For light leg exercise, a pedal turns on a crank's 10 mm pin. This is its upper half, with the tread. The pin's axis runs along x at z = 0; the crank disc's face is at x = -46.

- A lower half meets it at z = 0. They must come apart for repair.
- Two bushes, 12 mm outside and 10 mm long, begin at x = -28 and x = -5.5. The pin's tip reaches x = 22.
- A locking slide, 3 mm thick and 17 mm wide, moves up and down at x = 12. Its spring needs a backing at z = 13.5.
- A fixed peg reaches from the disc to x = -39; the pedal must turn past it.
- An 18 mm leather strap, 2 mm thick, starts on the tread near the disc and closes on a stud with a 4 mm neck at the outer end.
- The floor is 69 mm below the pin at the lowest point.
- Load: 80 N from the foot, in shoes that may be damp. Quantity: 3,000 a year.

Splitting the pedal at the pin's axis lets bushes, slide and spring be laid in from the open side, and both halves leave a simple mould. Glass-filled nylon is stiff and tough enough to carry the bushes in thin ribs.

The tread is an 89 mm round, cut flat at x = -37.5 and 43.5. The inner flat passes the peg with 1.5 mm to spare. The shell is 16 mm high with 2.5 mm walls, so the roof's inside lies at 13.5 mm, just where the spring needs its backing.

Each bush rests in two ribs, 2.8 mm thick, near its ends. A socket guides the locking slide, and another rib closes the space beyond the pin's tip. Four bosses take tapping screws from the lower half. Inside corners are rounded by about 1 mm, since filled nylon is sensitive to notches.

Curved ridges 0.8 mm high give a damp sole some grip. The strap is held by two rivets, with flat seats for them under the roof.

The model, in CadQuery:

```python
"""Pedal."""

import math
import cadquery as cq

WALL = 2.5
PEG_L = 7
PIN_D = 10
PIN_L = 68
GROOVES = (15.5, 58)
BUSH_D, BUSH_L = 12, 10
PEDAL_SLIDER_T = 3
PEDAL_D, PEDAL_FLAT, PEDAL_STUD_X = 89, 37.5, 43.5
PEDAL_TOP = 16
STRAP_RIVETS = [(-23, -4.5), (-23, 4.5)]
RIVET_HOLE = 3.1
CORNER_R = 1.2

CATCH_W = 17
PEDAL_ROOF = PEDAL_TOP - WALL


def cross_rod(d, start, end):
    """A cylinder along x."""
    return cq.Workplane("YZ", origin=(start, 0, 0)).circle(d / 2).extrude(end - start)


def cones(places, d0, d1):
    """Cones along z: d0 across at the open side, d1 at the roof."""
    cone = cq.Solid.makeCone(d0 / 2, d1 / 2, PEDAL_ROOF)
    return cq.Workplane("XY").pushPoints(places).eachpoint(lambda loc: cone.moved(loc), True)


def hang(tool, x):
    """Turn a shape over, so that it hangs from the roof at x."""
    return tool.rotate((0, 0, 0), (1, 0, 0), 180).translate((x, 0, PEDAL_ROOF))


def rib(x, length, thick):
    """A rib across the pedal that narrows downwards."""
    return hang(cq.Workplane("XY").rect(thick, length).extrude(PEDAL_ROOF, taper=0.6), x)


def pedal_outline(inset, z=0):
    """A disc with two flats and rounded corners."""
    r = PEDAL_D / 2 - inset
    left, right = -PEDAL_FLAT + inset, PEDAL_STUD_X - inset
    # centres of the corners, and where the corners run into the disc
    reach = PEDAL_D / 2 - 10
    xl, xr = -PEDAL_FLAT + 10, PEDAL_STUD_X - 10
    yl, yr = math.sqrt(reach**2 - xl**2), math.sqrt(reach**2 - xr**2)
    k = r / reach
    return (
        cq.Workplane("XY", origin=(0, 0, z))
        .moveTo(right, -yr)
        .lineTo(right, yr)
        .tangentArcPoint((xr * k, yr * k), relative=False)
        .threePointArc((0, r), (xl * k, yl * k))
        .tangentArcPoint((left, yl), relative=False)
        .lineTo(left, -yl)
        .tangentArcPoint((xl * k, -yl * k), relative=False)
        .threePointArc((0, -r), (xr * k, -yr * k))
        .tangentArcPoint((right, -yr), relative=False)
        .close()
    )


PEDAL_GAP = PEG_L + 1.5  # from the disc, so that the pedal turns past the peg
PEDAL_DETENT, PEDAL_END = GROOVES[1] - PEDAL_GAP - PEDAL_FLAT, PIN_L + 0.3 - PEDAL_GAP - PEDAL_FLAT
PEDAL_BUSHES, PEDAL_SCREWS = (-28, -5.5), [(x, s * 23) for x in (-18.3, 22) for s in (-1, 1)]
PEDAL_RIBS = [start + end for start in PEDAL_BUSHES for end in (0.3, BUSH_L - 0.3)]
STUD_NECK = 4

# A shell with saddles for the bushes, screw bosses and a stop for the pin's tip
pedal = pedal_outline(0).extrude(PEDAL_TOP, taper=1).faces(">Z").edges().fillet(2)
pedal = pedal.cut(pedal_outline(WALL).extrude(PEDAL_ROOF, taper=1))

inside = pedal_outline(WALL / 2).extrude(PEDAL_ROOF)
for x in PEDAL_RIBS:
    pedal = pedal.union(rib(x, PEDAL_D, 2.8).intersect(inside))
pedal = pedal.union(rib(PEDAL_END + 0.9, 16, 2))

# the socket round the slider
socket = cq.Sketch().rect(PEDAL_SLIDER_T + 0.55 + 4, CATCH_W + 0.55 + 4).vertices().fillet(1)
pedal = pedal.union(hang(cq.Workplane("XY").placeSketch(socket).extrude(PEDAL_ROOF, taper=0.6), PEDAL_DETENT))
pedal = pedal.union(cones(PEDAL_SCREWS, 6.2, 6.5))

# upright corners where the ribs meet the wall and the bosses, then all corners along the roof
pedal = (
    pedal.edges()
    .filter(lambda e: e.BoundingBox().zlen > 13 and any(abs(e.Center().x - x) < 1.5 for x in PEDAL_RIBS))
    .fillet(CORNER_R)
)
pedal = (
    pedal.edges(cq.selectors.BoxSelector((-50, -50, PEDAL_ROOF - 0.05), (50, 50, PEDAL_ROOF + 0.05)))
    .fillet(CORNER_R - 0.2)
)

pedal = pedal.cut(cross_rod(PIN_D + 0.6, -PEDAL_FLAT - 1, PEDAL_END - 1))
for x in PEDAL_BUSHES:
    pedal = pedal.cut(cross_rod(BUSH_D, x, x + BUSH_L))
pedal = pedal.cut(cross_rod(STUD_NECK, PEDAL_STUD_X - 4, PEDAL_STUD_X + 1))

# curved treads, 1.6 wide: arcs that bow 9 towards the middle over a width of 100
tread_area = pedal_outline(3.5, PEDAL_TOP).extrude(0.8)
tread_r = (50**2 + 9**2) / (2 * 9)
for y in [20 + 4 * k for k in range(8)]:
    for s in (-1, 1):
        ring = (
            cq.Workplane("XY", origin=(0, s * (y - 9 + tread_r), PEDAL_TOP))
            .circle(tread_r + 0.8)
            .circle(tread_r - 0.8)
            .extrude(0.8)
        )
        pedal = pedal.union(tread_area.intersect(ring))

# the slot for the slider
pedal = pedal.cut(
    cq.Workplane("XY", origin=(PEDAL_DETENT, 0, 0))
    .rect(PEDAL_SLIDER_T + 0.55, CATCH_W + 0.55)
    .extrude(PEDAL_ROOF, taper=0.6)
)

# cored holes with draft, 2.4 across in their middle
pedal = pedal.cut(cones(PEDAL_SCREWS, 2.4 + 0.01 * PEDAL_ROOF, 2.4 - 0.01 * PEDAL_ROOF))

rivets = cq.Workplane("XY", origin=(0, 0, PEDAL_ROOF)).pushPoints(STRAP_RIVETS)
pedal = pedal.cut(rivets.circle(RIVET_HOLE / 2).extrude(WALL))
seats = cq.Workplane("XY", origin=(0, 0, PEDAL_ROOF - CORNER_R)).pushPoints(STRAP_RIVETS)
pedal = pedal.cut(seats.circle(5.6 / 2).extrude(CORNER_R))  # flat seats for the rivets' tails

result = pedal
```
